A dividing head for milling machines has a drum that tilts in a cast base. Degree lines are cut on the drum's flat right face. This part is the fixed mark they are read against.

- The mark stands level with the tilt axis, behind the drum, close to its rim of 62.5 mm radius.
- The lines start at the rim, 1.1 mm apart, and are read to one degree. Their face lies 45.5 mm right of the head's middle plane.
- The base offers a level shoulder 9 mm below the tilt axis. It has an M6 thread, 13 mm deep, 72 mm behind the axis and 39 mm right of the middle plane.
- A band on the drum, 70 mm in radius, sweeps past. It reaches 31.7 mm right of the middle plane.
- It carries no cutting load, but meets coolant, chips and knocks.
- 1,500 a year.

The mark has to sit at one height, so I make the part a plain block whose top edge is the mark. It is 9 mm high, which brings that edge from the shoulder up to the tilt axis. An error of 0.1 mm there reads as only 0.09 degrees.

The block is 13 mm wide and 18 mm long, centred on the M6 thread. Its outer face then lies flush with the scale, at 39 + 6.5 = 45.5 mm. Its front stands 63 mm behind the axis, 0.5 mm from the drum's rim. Its inner face clears the sweeping band by 0.8 mm.

An 11 mm counterbore, 6.2 mm deep, sinks the 6 mm high screw head below the top, so nothing stands above the reading edge. That leaves 2.8 mm under the head and 1 mm of wall at each side, enough for a part without load.

Mild steel, milled from flat bar and blackened, does the job cheaply.

The model, in FreeCAD:

```python
"""Index block. Its top edge, at centre height, reads the tilt scale.

The origin is on the screw's axis, in the underside that lies on the shoulder.
"""

import FreeCAD as App
import Part
from FreeCAD import Vector

CENTRE = 100  # centre height
CLEAR = {4: 4.5, 5: 5.5, 6: 6.6, 8: 9, 10: 10.5}  # clearance holes, ISO 273
COUNTERBORE = {4: 7.5, 5: 9.5, 6: 11}
SHOULDER_H = 91
BLOCK_W, BLOCK_L, BLOCK_H = 13, 18, CENTRE - SHOULDER_H
BLOCK_SEAT = 2.8


def rounds(start, *steps):
    """Cylinders along z, end to end; each step is (diameter, where it ends)."""
    cylinders = []
    for d, end in steps:
        cylinders.append(Part.makeCylinder(d / 2, end - start, Vector(0, 0, start)))
        start = end
    return cylinders[0].multiFuse(cylinders[1:])


width = BLOCK_W
length = BLOCK_L
height = BLOCK_H
screw = 6

block = Part.makeBox(width, length, height, Vector(-width / 2, -length / 2, 0))
upright = [e for e in block.Edges if abs(e.CenterOfMass.z - height / 2) < 0.01]
block = block.makeFillet(1, upright)
block = block.cut(rounds(0, (CLEAR[screw], BLOCK_SEAT), (COUNTERBORE[screw], height)))

result = block.removeSplitter()
Part.show(result)
```
